- Holds two horizontal plates of a mobile robot's base 160 mm apart; four posts make one storey, and there are two storeys.
- Positions: corners of a rectangle 156 mm (fore and aft) by 200 mm.
- Plates are 4.76 or 6.35 mm thick, with 9 mm holes. M8 screws, or a stud shared with the post of the next storey, enter each end by up to 15.3 mm.
- A battery's side stands 15 mm from the post's axis.
- Load: a 150 N push on the robot, 1.27 m above the lowest posts' feet, besides the weight above.
- The fitter reaches the post from the side while tightening.
- 480 a year, dry indoor use.

The push gives 150 x 1.27 = 190 N m. Shared by two pairs of posts 156 mm apart, that is about 610 N in each post, pull or push. Hexagon bar of 19 mm across flats in aluminium 6061 has about 260 mm² left round an M8 thread, so this stress is near 2.3 MPa. The push also sways the storey: 150 / 4 = 37.5 N on each post, over half its length of 160 mm, bends its ends with 3 N m and adds about 4.3 MPa. The weight of the robot, 65 kg in all, adds at most 0.6 MPa. Together that is about 7 MPa, where 6061-T6 yields at some 240 MPa.

Stiff joints and quick assembly decide the section, not strength. The hexagon takes a spanner, so the post does not turn with its screw, and it needs no milled flats. Even with a corner towards the battery, 4 mm stays free.

At 480 a year the bar is simply sawn, faced square to 160 mm in a lathe, and tapped M8 at both ends. Straight from the saw, the posts would differ in length and seat on an edge, and the plates would neither lie level nor be held stiffly. The threads are 20 mm deep, so the longest screw does not bottom. Both ends are alike, and the post fits either way up.

CAD program (build123d, mm):

```python
"""Post."""

from build123d import *

POST_L, POST_AF, POST_TAP = 160, 19, 20
FLIP = Rot(180, 0, 0)
DOWN = (Align.CENTER, Align.CENTER, Align.MAX)


def holes(places, d, depth=None):
    """Holes from each place down its z axis; without a depth, through the piece."""
    with Locations(*places):
        if depth:
            Cylinder(d / 2, depth, align=DOWN, mode=Mode.SUBTRACT)
        else:
            Hole(d / 2)


with BuildPart() as post:
    with BuildSketch():
        RegularPolygon(POST_AF / 2, 6, major_radius=False)
    extrude(amount=POST_L)
    holes([Pos(0, 0, POST_L), FLIP], 8, POST_TAP)

result = post.part
```
